- Universal joint between shank and foot of a running robot, and its stop in roll. Datum: the crossing of the pitch axis (Y) and the roll axis (X), Z up.
- Shank: a fork with inner faces at y = ±15, and a Ø16 pin right through.
- Foot: ears with inner faces at x = ±24.5, each with a Ø10 pin that ends short of the middle.
- Bearings: needle bushes 16 × 22 × 12 and 10 × 14 × 10, two of each. Thrust washers 1.5 mm thick, Ø30 in pitch and Ø20 in roll. Total end play 0.3 mm on each axis.
- Foot's jaws: upright faces at y = ±17.6, from z = −25 down to −38, over x = ±14. The foot's floor between them lies at z = −38. Roll must stop at 23° each way.
- Load: about 6.2 kN along the shank at each step.
- Outdoor use, four a year.

Space decides the material. The washers and end play leave a body of 26.7 mm across the fork and 45.7 mm between the ears, and four needle bushes must fit inside. That leaves 4 mm of wall round the pitch bore, 3 mm above and below the roll bores, and a web of 1.1 mm where the bores nearly meet. I make it from 42CrMo4, milled and bored from four sides, with nickel against rust.

The pitch bushes share one straight bore; each roll bush has its own blind bore of 10.75 mm. All four end faces carry a thrust washer.

For the roll stop a keel hangs down to z = −36, 2 mm above the foot's floor. Its flanks slope at 23°, so when the foot has rolled that far, a flank stands parallel to the jaw and they meet face to face. A square keel would strike with an edge.

CAD program (OpenSCAD, mm):

```openscad
/* Ankle cross. Runs between four thrust washers. Each flank of its keel stands upright when the foot has rolled to that stop. */

$fn = 96;
eps = 0.01;

ANKLE_ROLL = [-20, 20];  // the controller's limits
OVERRUN = 3;  // from a limit to the hard stop that guards the cables, and on which the axis learns which turn its rotor is in
LEAD = 0.4;  // lead-in chamfer

// rings: [bore, outside, width]
HN1010 = [10, 14, 10];
HN1612 = [16, 22, 12];
ANKLE_WASHER = [10.2, 20, 1.5];
PITCH_WASHER = [16.2, 30, 1.5];
CROSS_PLAY = 0.3;
FORK_HALF = 15;
KEEL = 36;
JAW_IN = 17.6;
JAW_HALF = 14;
EAR_IN = 24.5;
CROSS_WEB = 1.1;  // between the cross's bores; the roll pins end 0.4 short of it

// Half the angle between a joint's hard stops.
function swing(limits) = (limits[1] - limits[0]) / 2 + OVERRUN;

long = EAR_IN - ANKLE_WASHER[2] - CROSS_PLAY / 2;
wide = FORK_HALF - ANKLE_WASHER[2] - CROSS_PLAY / 2;
hub = PITCH_WASHER[1] / 2;
end = ANKLE_WASHER[1] / 2;
stop = swing(ANKLE_ROLL);
tip = (JAW_IN - KEEL * sin(stop)) / cos(stop);
root = (wide * cos(stop) - JAW_IN) / sin(stop);
keel_half = JAW_HALF - 3;
hollow = 5.5;  // radius between the keel and the ears

// A fitting bore with its lead-in, down from z = 0.
module seat(d, depth) {
    rotate_extrude()
        polygon([
            [0, eps], [d / 2 + LEAD, eps], [d / 2 + LEAD, 0],
            [d / 2, -LEAD], [d / 2, -depth], [0, -depth]
        ]);
}

// The cross seen along the pitch axis, in (x, z).
module side_profile() {
    offset(r = -hollow) offset(delta = hollow) {
        // hub and ears, flat underneath
        intersection() {
            hull() {
                circle(hub);
                square([2 * long, 2 * end], center = true);
            }
            translate([-2 * long, -end]) square([4 * long, end + 2 * hub]);
        }
        // keel
        translate([-keel_half, -KEEL - eps]) square([2 * keel_half, KEEL + eps]);
    }
}

// The cross seen along the roll axis, in (y, z).
module front_profile() {
    polygon([
        [tip, -KEEL], [wide, root], [wide, 2 * hub],
        [-wide, 2 * hub], [-wide, root], [-tip, -KEEL]
    ]);
}

difference() {
    intersection() {
        rotate([90, 0, 0])
            linear_extrude(2 * (wide + eps), center = true) side_profile();
        rotate([90, 0, 90])
            linear_extrude(2 * (long + eps), center = true) front_profile();
    }
    for (facing = [1, -1]) {
        translate([0, facing * wide, 0]) rotate([-90 * facing, 0, 0])
            seat(HN1612[1], wide + eps);
        translate([facing * long, 0, 0]) rotate([0, 90 * facing, 0])
            seat(HN1010[1], long - HN1612[1] / 2 - CROSS_WEB);
    }
}
```
